This part is the skeleton of a robot's foot; we need 400 a year. The datum is the ankle's roll axis, at the middle of its joint block; y is backward, z up.

- Joint block: its barrel lies along y and is 39.8 mm long over the bushes, with a 10 mm bore for the pin. Rolling ±30°, it sweeps 12 mm below the axis.
- A cross bar of 14 mm, pressed in with 0.05 mm of oversize and centred at y 47, z 39, is pulled and pushed by two rods at x ±40, together up to 2 kN.
- A rubber sole is bonded to the underside, at z -50.
- A plastic shoe fits over the part, 112 x 231 mm inside. It is screwed on from below with 2.9 mm tapping screws at x ±44, y -80 and 34, with heads 5.5 mm wide and up to 3 mm high that must not press on the sole.

The ankle gives 60 N m in pitch, and a hard stride loads the foot with 2 kN. It meets dirt and wet floors.

Pitch torque has to travel from the bar at the heel to the toes, so a deep spine runs along the middle of a thin plate. Both are milled from one block of 7075.

The plate is 5 mm thick, 212 mm long and 102 wide. Its screws are counterbored 3 mm from below. The spine is 20 mm wide and falls away towards the toes. In front of the joint it is 30 mm high, with a 13 mm slot that saves mass: 60 N m there gives about 28 MPa, without counting the plate.

Two lugs stand 40 mm apart round the barrel. The pin is a shoulder screw: its shoulder bears in 10 mm of the front lug and 5 mm of the rear one, so its thread only holds it in. The 2 kN stride and the rods' 2 kN pull can add up, and half of the sum presses on those 5 mm with 40 MPa. The floor between the lugs is 19 mm below the axis. The rear lug rises into the lever that holds the bar.

The model, in CadQuery:

```python
"""Foot plate. Sole plate with a spine: a lug before and behind the joint block, and the heel's lever."""

import math
import cadquery as cq

ANKLE_DROP = 22  # pitch axis to roll axis
SOLE_DROP = 58
LEAD_IN = 0.5
CLEAR = {2: 2.4, 2.5: 2.9, 3: 3.4, 4: 4.5, 5: 5.5, 6: 6.6, 8: 9}
HEAD = {2: 3.8, 2.5: 4.5, 3: 5.5, 4: 7, 5: 8.5, 6: 10, 8: 13}  # ISO 4762

CRANK, CRANK_LEAN = 50, 20  # knee and ankle cranks and levers: length, and angle in the straight stance
KNEE_PIN = (-CRANK * math.sin(math.radians(CRANK_LEAN)), CRANK * math.cos(math.radians(CRANK_LEAN)))
ROLL_PIVOT_HEAD, ROLL_PIVOT_LENGTH = 30, 55  # a shoulder screw: where its head seats, and its shoulder, which bears in both cheeks
HEEL_PIN = (KNEE_PIN[1], -KNEE_PIN[0])
HEEL_BAR_D = 14
BUSH_BORE = 10
SOLE_T = 8
FOOT_T = 5
SHOE_SCREWS = [(x, y) for x in (-44, 44) for y in (-80, 34)]


def outline(workplane, *corners):
    """A polygon on a workplane from (u, v) or (u, v, corner radius)."""
    points, arcs = [cq.Vector(*c[:2]) for c in corners], []
    for before, here, after, corner in zip(points[-1:] + points, points, points[1:] + points[:1], corners):
        a, b = (before - here).normalized(), (after - here).normalized()
        half, r = math.acos(a.dot(b)) / 2, sum(corner[2:])
        middle = here + (a + b).normalized() * (r / math.sin(half) - r)
        arcs.append([p.toTuple()[:2] for p in (here + a * (r / math.tan(half)), middle, here + b * (r / math.tan(half)))])
    profile = workplane.moveTo(*arcs[-1][2])
    for (start, middle, end), corner in zip(arcs, corners):
        profile = profile.lineTo(*start)
        if corner[2:]:
            profile = profile.threePointArc(middle, end)
    return profile.close()


def symmetric(*corners):
    """The corners of one half, and their mirror images."""
    return [*corners, *[(-c[0], *c[1:]) for c in reversed(corners) if c[0]]]


under, heel = SOLE_T - SOLE_DROP, (HEEL_PIN[0], HEEL_PIN[1] + ANKLE_DROP)
sole = cq.Workplane("XY", origin=(0, 0, under))
side = cq.Workplane("YZ", origin=(-10, 0, 0))

plate = outline(
    sole, *symmetric((36, -146, 24), (51, -80, 60), (51, 10, 60), (49, 36, 30), (36, 66, 20))
).extrude(FOOT_T)

spine = outline(
    side, (-136, under), (-ROLL_PIVOT_HEAD, -20, 7), (-ROLL_PIVOT_HEAD, 10, 2), (-20, 10), (-20, -19, 7), (20, -19, 7), (20, 10),
    (heel[0] - 8, heel[1] + 12, 11), (heel[0] + 20, heel[1] + 12, 11), (36, 4, 12), (36, -12, 20), (50, under + FOOT_T, 7), (58, under + FOOT_T), (58, under),
).extrude(20)
spine = spine.cut(side.pushPoints([(-6, -32)]).slot2D(70, 13).extrude(20))

part = (
    plate.union(spine)
    .cut(cq.Workplane("XZ", origin=(0, -ROLL_PIVOT_HEAD, 0)).circle(BUSH_BORE / 2).extrude(-ROLL_PIVOT_LENGTH))
    .cut(cq.Workplane("XZ").circle(8 / 2).extrude(-42))
)

# A seat with a lead-in chamfer.
part = (
    part.copyWorkplane(cq.Workplane("YZ", origin=(10, *heel)))
    .pushPoints([(0, 0)])
    .cskHole(HEEL_BAR_D, HEEL_BAR_D + 2 * LEAD_IN, 90)
)

# Clearance holes under the screws' seats, and room for their heads.
part = (
    part.cut(sole.pushPoints(SHOE_SCREWS).circle(CLEAR[3] / 2).extrude(3 + FOOT_T))
    .cut(sole.pushPoints(SHOE_SCREWS).circle((HEAD[3] + 0.8) / 2).extrude(3))
)

result = part
```
